Two half covers close the lowest segment of a robot's index finger; this is the left one, on the thumb's side. The base hinge is the origin, Z runs to the tip, -Y is the gripping side and the halves meet at X 0. The frame inside is 15.2 mm wide and spans Y -8.7 to 8.0, with a fork to Y -10 below Z 8 and an M1.6 thread in its side at Y 2.8, Z 7. A ball link with eyes 5.4 mm across hangs on a bar at X -6.7, Y -8.2, Z 5.6 and swings out forward as the finger bends 85°. The next hinge is at Z 31.5 and also bends 85°, with its drive nut moving behind the front wall. An M1.2 x 8 screw should draw the halves together in front. A held object may rest on the cover with 20 N, in dry rooms. The yearly need is 200.

The ball link decides this cover's shape. A slot 7.2 mm wide opens the front corner from X -4.4 outward, which leaves 0.9 mm round the 5.4 mm eye as it swings out.

The cover carries no drive force, so 6061 milled to a 0.9 mm side wall is enough. The front wall, where objects rest, is 2.7 mm thick. It is thinned to 1.2 mm only where the crank and the nut pass. The top is cut on a slant so that the next segment can fold forward, which takes the thinned front wall down to 0.8 mm at its upper edge, Z 20.6. The bottom ends in a round ear over the hinge.

A countersunk screw in the side holds the cover to the frame. The M1.2 screw crosses the thick part of the front wall at Z 12, in a 1.3 mm hole with its head sunk in a 2 mm bore. The part is anodised.

The part in CadQuery (millimetres):

```python
"""Index shell left."""

import math

import cadquery as cq

SHORT = 31.5
HALF, FRONT, BACK, BACK_R = 8.5, -11.5, 9, 3
ROOM_X, ROOM_FRONT, ROOM_BACK, ROOM_R, BAY_X, BAY_FRONT = 7.6, -8.8, 8.1, 2, 5.5, -10.3
BASE_CRANK = (-8.2, 5.6)
SHELL_SCREW = (2.8, 7)
CROSS_Y = -10.15
CROSS_SEAT = 5.6
SPAN, FRONT_R, BELLY = (-6, SHORT), 4, 0.7
CROSS_Z = 12
BALL_ROOM_X = 4.4


def shell_blank():
    """The right half of a segment's skin: straight in front, bowed behind, with both long edges rounded."""
    return (
        cq.Workplane("YZ")
        .moveTo(BACK, SPAN[0])
        .lineTo(FRONT, SPAN[0])
        .lineTo(FRONT, SPAN[1])
        .lineTo(BACK, SPAN[1])
        .threePointArc((BACK + BELLY, sum(SPAN) / 2), (BACK, SPAN[0]))
        .close()
        .extrude(HALF)
        .faces(">X").edges("<Y").fillet(FRONT_R)
        .faces(">X").edges(">Y").fillet(BACK_R)
    )


def outline(points):
    """A side view (y, z), extruded past the skin; a third number rounds that corner."""
    body = cq.Workplane("YZ").polyline([p[:2] for p in points]).close().extrude(2 * HALF)
    for y, z, *radius in points:
        if radius:
            body = body.edges(cq.selectors.NearestToPointSelector((HALF, y, z))).fillet(radius[0])
    return body


def hollow_shell(shell, side_view, bays):
    """Trims the skin to its side view and cuts the room for the frame; bays thin the front wall where a crank or nut passes."""
    room = (
        cq.Workplane("XY")
        .center(0, (ROOM_FRONT + ROOM_BACK) / 2)
        .rect(2 * ROOM_X, ROOM_BACK - ROOM_FRONT)
        .extrude(2 * SHORT, both=True)
        .edges("|Z").fillet(ROOM_R)
    )
    shell = shell.intersect(outline(side_view)).cut(room)
    for start, end in bays:
        bay = (
            cq.Workplane("YZ")
            .center(BAY_FRONT / 2, (start + end) / 2)
            .rect(-BAY_FRONT, end - start)
            .extrude(BAY_X)
            .edges("|X").fillet(1.6)
        )
        shell = shell.cut(bay)
    return shell


length = SHORT
view = [(12, 4.5), (5, -4, 5), (-4.4, -4, 3.8), (-4.4, 2.6, 1.6), (-12, 5), (-12, length - 18), (-11.1, length - 10.9), (-6, length - 8), (0, length - 6.1), (12, length - 4.8)]
shell = hollow_shell(shell_blank(), view, [(-5, 8.6), (length - 15, length)])

# room for the ball links
end = (-16, BASE_CRANK[1] + 1)
dy, dz = end[0] - BASE_CRANK[0], end[1] - BASE_CRANK[1]
ball_room = (
    cq.Workplane("YZ", origin=(BALL_ROOM_X, 0, 0))
    .center((BASE_CRANK[0] + end[0]) / 2, (BASE_CRANK[1] + end[1]) / 2)
    .slot2D(math.hypot(dy, dz) + 7.2, 7.2, math.degrees(math.atan2(dz, dy)))
    .extrude(HALF - BALL_ROOM_X)
)
shell = shell.cut(ball_room)

# side screw, and the cross screw that draws the left half to the right one
shell = (
    shell
    .copyWorkplane(cq.Workplane("YZ", origin=(HALF, 0, 0)))
    .pushPoints([SHELL_SCREW])
    .cskHole(1.8, 3.1, 90, depth=2)
    .copyWorkplane(cq.Workplane("YZ", origin=(CROSS_SEAT + 4, 0, 0)))
    .pushPoints([(CROSS_Y, CROSS_Z)])
    .cboreHole(1.3, 2, 4)
)

result = shell.mirror("YZ")
```
